- Job: carries all the circuit boards in a serving robot's base, directly over the battery. It must lift out in one piece with its boards, to free the battery.
- Boards (mm): 164 × 100, two of 80 × 86, 100 × 70 and 60 × 70. Each has M3 holes 4.5 in from its corners; the largest has two more, 4.5 in from its long edges and 8 off their middle.
- Deck: a steel plate with a 200 × 288 opening. Four M4 threads in its top, 109 to each side and 103 ahead and behind the centre.
- Below: the battery's strap, 32 mm under the deck's top.
- Beside the M4 threads: posts for a lid, 126 from the centre line.
- The electronics' ground reaches the frame through one mounting hole of the largest board.
- Dry, indoors, with jolts from door sills. 2,000 a year.

Laid in three rows, the boards fill about 168 × 266 mm, so the sheet is 172 × 272 mm. That passes the 200 × 288 opening with 14 mm at each side for leads.

The boards hang below deck level, where there is height to use. Four ears, 30 mm wide, rise 30 mm from the sheet's long sides and turn outwards onto the deck. The underside then clears the battery strap by 2 mm. The ears end 118 mm from the centre line, 8 mm short of the lid's posts. Four screws release the whole set.

The sheet is 2 mm 5052, which bends without cracking and stays light to lift. It is left bare, so the ground has a path to the frame through the four screws. There are 22 holes of 4.2 mm for pressed-in standoffs: four per board and six for the largest, whose middle pair props it when plugs are pushed in.

CAD program (OpenSCAD, mm):

```openscad
// Board carrier. z = 0 is the floor under the robot, so the deck's top lies at z = 189; x = y = 0 is the centre of the deck's opening, and -y is ahead.

$fn = 96;
eps = 0.01;

SIDES = [1, -1];  // left, right
CLEAR = 4.5;  // clearance hole for M4, ISO 273 medium
WALL = 3;
SKIRT_Z = 19;
PLATE_Z = SKIRT_Z + WALL;
PLATE_T = 8;
FLOOR_Z = PLATE_Z + PLATE_T;
POST_L = 153;
DECK_Z = FLOOR_Z + POST_L;
DECK_T = 6;
DECK_TOP = DECK_Z + DECK_T;
CARRIER_T = 2;
CARRIER_Z = 159;
CARRIER = [172, 272];
CARRIER_R = 4;
// the ears lie on the deck's top, so the carrier lifts straight up, and the battery after it
EAR_W = 30;
EAR_RISE = 91;
EAR_END = 118;
EAR_SCREW = [109, 103];
BOARD_INSET = 4.5;  // of the four mounting holes
COMPUTER = [100, 70];
COMPUTER_AT = [-33, -98];
CONTROL = [60, 70];
CONTROL_AT = [53, -98];
DRIVER = [80, 86];
DRIVER_AT = [44, -15];
POWER = [164, 100];
POWER_AT = [0, 83];
POWER_PROP = -8;  // a third pair of posts takes the push on plugs and fuses

function four(x, y, middle = [0, 0]) =
    [for (i = SIDES, k = SIDES) middle + [i * x, k * y]];

function mirrored(places) =
    [for (side = SIDES, p = places) [side * p.x, p.y]];

function corners_of(size, middle = [0, 0]) =
    four(size.x / 2 - BOARD_INSET, size.y / 2 - BOARD_INSET, middle);

function arc(centre, r, from, to, steps = $fn / 4) =
    [for (i = [0:steps])
        let (a = from + (to - from) * i / steps)
        centre + r * [cos(a), sin(a)]];

STANDOFF_HOLE = 4.2;
POWER_HOLES = concat(
    corners_of(POWER),
    [for (k = SIDES) [POWER_PROP, k * (POWER.y / 2 - BOARD_INSET)]]
);
STANDOFFS = concat(
    corners_of(COMPUTER, COMPUTER_AT),
    corners_of(CONTROL, CONTROL_AT),
    mirrored(corners_of(DRIVER, DRIVER_AT)),
    [for (p = POWER_HOLES) POWER_AT + p]
);

t = CARRIER_T;
low = CARRIER_Z + t / 2;
high = DECK_TOP + t / 2;

// The section of the bent sheet from the middle to one ear, with inside radius r.
module half_strip(t, r) {
    foot = [EAR_RISE - t / 2 - r, low + t / 2 + r];
    head = [EAR_RISE + t / 2 + r, high - t / 2 - r];
    polygon(concat(
        [[0, low - t / 2]],
        arc(foot, r + t, -90, 0),
        arc(head, r, 180, 90),
        [[EAR_END, high - t / 2], [EAR_END, high + t / 2]],
        arc(head, r + t, 90, 180),
        arc(foot, r, 0, -90),
        [[0, low + t / 2]]
    ));
}

module strip(t, r) {
    half_strip(t, r);
    mirror([1, 0]) half_strip(t, r);
}

module bores(places, d) {
    for (p = places)
        translate([p.x, p.y, CARRIER_Z - eps])
            cylinder(d = d, h = DECK_TOP + t - CARRIER_Z + 2 * eps);
}

module carrier() {
    difference() {
        union() {
            translate([0, 0, CARRIER_Z])
                linear_extrude(t)
                    offset(r = CARRIER_R)
                        square(CARRIER - 2 * [CARRIER_R, CARRIER_R], center = true);
            for (way = SIDES)
                translate([0, way * EAR_SCREW.y, 0])
                    rotate([90, 0, 0])
                        linear_extrude(EAR_W, center = true)
                            strip(t, t);
        }
        bores(four(EAR_SCREW.x, EAR_SCREW.y), CLEAR);
        bores(STANDOFFS, STANDOFF_HOLE);
    }
}

carrier();
```
